An overhead trolley is a flat welded grid of 50 x 50 mm square tubes, with a handling arm hanging from a plate at its centre. Two inner cross tubes carry the plate. This part links each of them to the outer cross tube beside it, so that the outer ones share the load.

- Centre lines of the cross tubes: 170 and 395 from the trolley's centre.
- In line with the part, on the inner tube's far side, another 50 mm tube continues along the plate's edge.
- Load: the arm's overturning moment can shift one end up or down against the other with 4 kN.
- Top and bottom of the grid must stay flush.
- Four per trolley, 240 a year, indoors.

Between the two cross tubes there is 395 - 170 - 50 = 175 mm, and the link has to fill it flush at top and bottom. A length of the same 50 x 50 tube does both. Its ends are sawn square, so it needs no coping, and it can be welded all round.

The inner end is held by the tube that continues in line behind it, but the outer cross tube can twist and holds its end only weakly. With that end taken as free, 4 kN across the gap bends the inner end with 4,000 x 175 = 700 N m. With a 3 mm wall the section modulus is about 7,800 mm³, and the stress 90 MPa. S235 is ample.

A flat bar on edge would carry the same shear, but a closed tube also resists twist when the arm points diagonally.

The part in CadQuery (millimetres):

```python
"""Trolley stay, drawn on end: z = 0 is one sawn end, and z runs along the tube, which lies level in the trolley."""

import cadquery as cq

TROLLEY_TUBE = (50, 50, 3)
TROLLEY_Y = 395
TROLLEY_INNER = 170
TROLLEY_STAY = TROLLEY_Y - TROLLEY_INNER - TROLLEY_TUBE[0]


def box_tube(w, h, wall, length):
    """EN 10219 hollow section: the corners' outer radius is two walls."""
    outer = cq.Workplane("XY").rect(w, h).extrude(length).edges("|Z").fillet(2 * wall)
    bore = (
        cq.Workplane("XY")
        .rect(w - 2 * wall, h - 2 * wall)
        .extrude(length)
        .edges("|Z")
        .fillet(wall)
    )
    return outer.cut(bore)


result = box_tube(*TROLLEY_TUBE, TROLLEY_STAY)
```
